- Joins the upper and lower skins of an aileron along its trailing edge, and keeps that edge straight.
- Datum: the line where the skins' inner faces meet. Each face opens by 0.135 mm per mm forward of it.
- Length of the edge: 716 mm. The aileron's ends are cut square to the hinge, and the edge runs 1.5° off the hinge's direction.
- Ribs 3 mm thick, at both ends and in the middle, can be cut to end wherever this piece begins.
- Each skin needs at least 5 mm of bonded width.
- Mass this far behind the hinge invites flutter: 10 g at most.
- Air load on the skins: about 0.8 kPa.
- Two per aircraft, 300 a year.

Between two faces that meet at a line, the filler is a wedge. The only real choice is where to cut it off. Run out to the line it would end in a feather edge that splits in handling, so I stop it where it is 1 mm thick, 3.7 mm ahead of the line. Forward it ends where it is 3 mm thick, 11.1 mm ahead. That gives each skin 7.5 mm of bond.

Spruce is light and straight-grained, and comes as planed, bevelled strip that only has to be sawn to length. The piece weighs about 15 mm² x 712 mm x 0.45 g/cm³ = 5 g, half of what is allowed.

It is 712 mm long and stops 2 mm short at each end. With the edge running 1.5° off square, a full-length strip with plain sawn ends would stand out of the skins at one corner.

The part in CadQuery (millimetres):

```python
"""Aileron edge strip."""

import cadquery as cq

EDGE_STRIP = (0.5, 1.5)
EDGE_INSET = 2
AILERON_FROM = 305
AILERON_TO = 1021
AILERON_LENGTH = AILERON_TO - AILERON_FROM


def edge_section(wedge):
    """Corners (x, z) of a trailing edge strip; its faces would meet at x = 0."""
    return [(-half / wedge, side * half) for side in (1, -1) for half in EDGE_STRIP[::side]]


wedge = 0.135  # slope of its faces
length = AILERON_LENGTH - 2 * EDGE_INSET

strip = cq.Workplane("XZ").polyline(edge_section(wedge)).close().extrude(-length)

result = strip
```
